The outer sheet of a robot's front lower door wraps from the right side round to the front. Origin: the robot's centre line, at the height where upper and lower doors meet; x right, y rearward.

- It covers an inner door frame whose outer faces lie at x 233 and y −328, with a corner radius of 68 mm.
- Neighbouring doors begin 1.5 mm beyond the origin, above and behind; keep a 3 mm gap to them.
- Cover the cabinet's frame down to 452 mm below the origin.
- The hinge axis is at x 117.5, y −324.5, and must be hidden. The door opens 105° without touching the front panel, whose face is at y −320.
- A round-ended lens, 29.6 by 7.6 mm, sits flush at y −42, 263 mm down.
- At most 1.2 kg; hands touch its edges.
- 200 a year.

The mass limit settles the material. In 2 mm aluminium the skin weighs about 1.0 kg; in steel of that thickness it would weigh nearly 3 kg. It is laser-cut flat, rolled to an outer radius of 70 mm and bonded to the inner frame, so no fastener shows.

The sheet runs from 1.5 to 453 mm below the split and ends 1.5 mm before the centre line, which gives half of each 3 mm gap.

At the front it ends at x = 115, 2.5 mm past the hinge axis, and so hides it. That edge swings on a radius of 6 mm and at 105° is still 0.7 mm from the panel. A longer lap would soon touch.

The lens window is 30 by 8 mm. The front lower corner has a radius of 45 mm, the corners at the opening edge 3 mm. The outline is broken by 0.3 mm, which is kind to hands and helps the powder coat to hold there.

CAD program (FreeCAD, mm):

```python
"""Door skin 03."""

import math
import FreeCAD as App
import Part
from FreeCAD import Vector

EDGE_BREAK = 0.3  # brushed onto the large sheets: round their outline
HALF_W, HALF_L, CORNER_R = 225, 320, 60
DOOR_GAP = 3
COVER_HALF_H = 453
COVER_OUT, COVER_T, COVER_EDGE, COVER_R = 10, 2, 115, 45  # doors and left wall stand proud of the body
DOOR_CORNER_R = 3  # at the free edges
PAN_X = HALF_W + COVER_OUT - 2 * COVER_T
INDICATOR_Y = 42
INDICATOR_Z = {1: 194, -1: 263}
INDICATOR_SIZE = (30, 8)


def door_sheet(edge, low, high, radius):
    """A door's sheet, wrapped round the corner, with z = 0 at the split."""
    x, y = HALF_W + COVER_OUT, -(HALF_L + COVER_OUT)
    outer_r = CORNER_R + COVER_OUT
    inner_r = outer_r - COVER_T
    cx, cy = x - outer_r, y + outer_r
    s = math.sqrt(0.5)

    def point(px, py):
        return Vector(px, py, -high)

    section = Part.Wire([
        Part.LineSegment(point(edge, y), point(cx, y)).toShape(),
        Part.Arc(point(cx, y), point(cx + outer_r * s, cy - outer_r * s), point(x, cy)).toShape(),
        Part.LineSegment(point(x, cy), point(x, -low)).toShape(),
        Part.LineSegment(point(x, -low), point(x - COVER_T, -low)).toShape(),
        Part.LineSegment(point(x - COVER_T, -low), point(x - COVER_T, cy)).toShape(),
        Part.Arc(point(x - COVER_T, cy), point(cx + inner_r * s, cy - inner_r * s), point(cx, y + COVER_T)).toShape(),
        Part.LineSegment(point(cx, y + COVER_T), point(edge, y + COVER_T)).toShape(),
        Part.LineSegment(point(edge, y + COVER_T), point(edge, y)).toShape(),
    ])
    sheet = Part.Face(section).extrude(Vector(0, 0, high - low))

    corner = [e for e in sheet.Edges
              if e.CenterOfMass.distanceToPoint(Vector(edge, y + COVER_T / 2, -high)) < 0.001]
    sheet = sheet.makeFillet(radius, corner)
    free_edge = [e for e in sheet.Edges
                 if abs(e.Length - COVER_T) < 0.001 and abs(e.CenterOfMass.y + low) < 0.001]
    return sheet.makeFillet(DOOR_CORNER_R, free_edge)


def slot(x, y, z, width, height, depth):
    """A slot lying along y, centred on (x, y, z) and running towards +x."""
    r = height / 2
    a, b = y - width / 2 + r, y + width / 2 - r
    wire = Part.Wire([
        Part.LineSegment(Vector(x, a, z - r), Vector(x, b, z - r)).toShape(),
        Part.Arc(Vector(x, b, z - r), Vector(x, b + r, z), Vector(x, b, z + r)).toShape(),
        Part.LineSegment(Vector(x, b, z + r), Vector(x, a, z + r)).toShape(),
        Part.Arc(Vector(x, a, z + r), Vector(x, a - r, z), Vector(x, a, z - r)).toShape(),
    ])
    return Part.Face(wire).extrude(Vector(depth, 0, 0))


end = -1
row = -1

skin = door_sheet(COVER_EDGE, DOOR_GAP / 2, COVER_HALF_H, COVER_R)

# the outline on both faces: neither the edges across the thickness nor the full-height lines of the bend
height = COVER_HALF_H - DOOR_GAP / 2
rims = [e for e in skin.Edges if COVER_T + 0.001 < e.Length < height - 0.001]
skin = skin.makeChamfer(EDGE_BREAK, rims)

skin = skin.cut(slot(PAN_X, end * INDICATOR_Y, row * INDICATOR_Z[row], *INDICATOR_SIZE, COVER_OUT))

result = skin
Part.show(result)
```
